Four guides at the foot of a walker's rising tube keep it straight in a fixed outer one; this piece serves two diagonally opposite corners. The rising tube is 82.55 x 63.5 mm, and the painted aluminium bore round it 114.65 x 82.9 mm. From the rising tube's foot, two M5 threads in a block inside it lie 46 and 59.5 mm up, 8.5 mm off the middle of the tube's 63.5 mm wide face. Thin steel shims of about 0.76 mm go between guide and tube to set the play. The piece must end at 67 mm, where it meets other guides at full lift and stops the tube. It slides at 10 mm/s, dry, pressed by up to 1.9 kN towards the front or rear wall. Make 40 a year.

The guide has to bear on two walls of a corner, so it is an angle, milled from acetal, which slides dry on painted aluminium. With the shims in place it leaves 0.15 mm to the bore.

It is 67 mm long. The leg beside the tube is 15.1 mm thick and holds the screws; the lip at front or rear is 8.8 mm thick. Only the lip's lowest 35 mm bears. Above that its face falls back by 0.6 mm, which keeps the load at the end where the guides' spacing is greatest. 1.9 kN over a land of 35 x 35 mm is 1.6 MPa, low for acetal.

Acetal would creep under a tight screw. Two 9.9 mm holes therefore take 10 mm steel sleeves, pressed in, which carry the screws' clamping force to the tube. Counterbores of 11 mm sink the heads below the sliding face. A blind 5.9 mm hole opens towards the tube. It holds a magnet only in one guide of the other hand; here it comes with the mirroring and stays empty.

The model, in OpenSCAD:

```openscad
// Mirrored lower shoe.

$fn = 96;
eps = 0.01;

LOWER_W = 120.65;
LOWER_D = 88.9;
LOWER_WALL = 3;
UPPER_W = 82.55;
UPPER_D = 63.5;
SHOE_X = 22;
SHOE_PLAY = 0.15;
SHIM_T = 0.76;
SHOE_LAND = 35;
SHOE_RELIEF = 0.6;
LOWER_SHOE_L = 67;
LOWER_SHOE_SCREWS = [for (z = [46, 59.5]) [8.5, z]];
MAGNET_AT = [22, 16];

BORE_X = LOWER_W / 2 - LOWER_WALL;
BORE_Y = LOWER_D / 2 - LOWER_WALL;
LOWER_SHOE = [BORE_X - SHOE_PLAY, UPPER_W / 2 + SHIM_T, BORE_Y - SHOE_PLAY, UPPER_D / 2 + SHIM_T, 1];  // back, floor, outside, inside, end
SHOE_SLEEVE = [10, 10];  // diameter and length of the steel sleeves that take the screws' load
SHOE_SEAT = LOWER_SHOE[1] + SHOE_SLEEVE[1];
SHOE_BORE = SHOE_SLEEVE[0] - 0.1;
SHOE_COUNTERBORE = 11;
SHOE_RECESS = SHOE_SEAT - 0.6;
MAGNET_D = 6;
MAGNET_L = 12;
MAGNET_BORE = MAGNET_D - 0.1;
MAGNET_FLOOR = LOWER_SHOE[1] + MAGNET_L + 0.1;
LOWER_LIP = [
    [LOWER_SHOE[2], 0],
    [LOWER_SHOE[2], SHOE_LAND],
    [LOWER_SHOE[2] - SHOE_RELIEF, LOWER_SHOE_L]
];

// sketch in y and z, extrude along x
module side() {
    rotate([90, 0, 90]) children();
}

module holes(d, x0, x1, spots) {
    side()
        for (at = spots)
            translate([at[0], at[1], x0]) cylinder(d = d, h = x1 - x0);
}

module shoe(sizes, lip) {
    back = sizes[0];
    floor_x = sizes[1];
    inside = sizes[3];
    end = sizes[4];

    difference() {
        side()
            translate([0, 0, SHOE_X])
                linear_extrude(back - SHOE_X)
                    polygon(concat([[end, 0]], lip, [[end, LOWER_SHOE_L]]));
        translate([0, 0, -eps])
            cube([floor_x, inside, LOWER_SHOE_L + 2 * eps]);
    }
}

module lower_shoe() {
    difference() {
        shoe(LOWER_SHOE, LOWER_LIP);
        holes(SHOE_BORE, 0, LOWER_W, LOWER_SHOE_SCREWS);
        holes(SHOE_COUNTERBORE, SHOE_RECESS, LOWER_W, LOWER_SHOE_SCREWS);
        holes(MAGNET_BORE, 0, MAGNET_FLOOR, [MAGNET_AT]);
    }
}

mirror([0, 1, 0]) lower_shoe();
```
